A servo motor has to be mounted behind a robot's shoulder reducer, with the grease kept in. Take the reducer's rear face as zero. It is a ring from 280 to 370 mm across, with sixteen M12 screws on a 348 circle that pass on into the housing. The housing's 370 mm bore ends 4 mm above the face, and its rim is flat out to 400. The reducer's hollow input, 60 across, stands up 28 mm. The motor has a 114.3 mm pilot, 4 mm high, with an O-ring round it in the motor's flange, a shaft seal, four M12 screws on a 200 circle, and a shaft shoulder 8 mm ahead of its flange that must clear the input. It weighs 33 kg, hangs out sideways and gives 64 N m at peak. Grease must be pumped in here, and air let out. 300 per year.

Everything here is round and concentric, so it is a turned C45 disc, with the motor's pilot and face cut in one chucking. The motor face stands at 37 mm, which puts its shaft shoulder at 29, 1 mm clear of the input.

The spigot is 4.5 long in a recess 4 deep. The 388 flange therefore hangs 0.5 mm off the housing, and the sixteen long screws press the plate onto the reducer alone. A recess 325 across and 2 deep takes an O-ring of 2.5 cord, inside the screw circle, squeezed by 0.5. A further step, 290 across, spreads the grease from two M10 × 1 ports a quarter turn apart, one for the nipple and one for the vent. A 256 boss gives the motor's M12 screws 23 mm of thread, and the 90 mm bore clears the input.

The part in CadQuery (millimetres):

```python
"""Motor plate."""

import math
import cadquery as cq

LEAD_IN = 0.5
PLAY = 0.06  # clearance of pilots, off the male part
PITCH = {12: 1.75}
CLEAR = {12: 13.5}

MOTOR_PILOT, MOTOR_CIRCLE, MOTOR_SCREW = 114.3, 200, 12
PILOT_DEPTH = 6
REDUCER_FLANGE_D = 370
CASE_CIRCLE, CASE_COUNT, CASE_SCREW = 348, 16, 12
PLATE_O_RING = 320

# it bears on the reducer alone; the recesses take the O-ring and lead the grease
spigot = (REDUCER_FLANGE_D - 3 * PLAY) / 2
o_ring = (PLATE_O_RING + 5) / 2
pilot = MOTOR_PILOT / 2
length = 37
outer = [
    (spigot - LEAD_IN, 0), (spigot, LEAD_IN), (spigot, 4.5),
    (194 - LEAD_IN, 4.5), (194, 4.5 + LEAD_IN), (194, 22 - LEAD_IN), (194 - LEAD_IN, 22),
    (128, 22), (128, length - LEAD_IN), (128 - LEAD_IN, length),
]
inner = [
    (o_ring + LEAD_IN, 0), (o_ring, LEAD_IN), (o_ring, 2),
    (145 + LEAD_IN, 2), (145, 2 + LEAD_IN), (145, 3.5),
    (45 + LEAD_IN, 3.5), (45, 3.5 + LEAD_IN), (45, length - PILOT_DEPTH - LEAD_IN), (45 + LEAD_IN, length - PILOT_DEPTH),
    (pilot, length - PILOT_DEPTH), (pilot, length - LEAD_IN), (pilot + LEAD_IN, length),
]
plate = cq.Workplane("XZ").polyline(outer + inner[::-1]).close().revolve(360, (0, 0, 0), (0, 1, 0))

# case screws and grease ports, through the flange
flange = cq.Workplane("XY", origin=(0, 0, 22))
plate = (
    plate.copyWorkplane(flange)
    .polarArray(CASE_CIRCLE / 2, 180 / CASE_COUNT, 360, CASE_COUNT)
    .hole(CLEAR[CASE_SCREW])
    .copyWorkplane(flange)
    .pushPoints([(137, 0), (0, 137)])
    .hole(10)
)

# tapped holes for the motor: thread, tap drill and its point
thread_depth = 23
pitch = PITCH[MOTOR_SCREW]
major = MOTOR_SCREW / 2
r = math.ceil((MOTOR_SCREW - pitch) * 10 - 0.01) / 20
end = -(thread_depth + 3 * pitch)
tapped = (
    cq.Workplane("XZ")
    .polyline([
        (0, 0.5), (major, 0.5), (major, -thread_depth), (r, -thread_depth),
        (r, end), (0, end - r * math.tan(math.radians(31))),
    ])
    .close()
    .revolve(360, (0, 0, 0), (0, 1, 0))
    .val()
)
motor_holes = (
    cq.Workplane("XY", origin=(0, 0, length))
    .polarArray(MOTOR_CIRCLE / 2, 45, 360, 4)
    .eachpoint(lambda place: tapped.moved(place), True)
)

result = plate.cut(motor_holes)
```
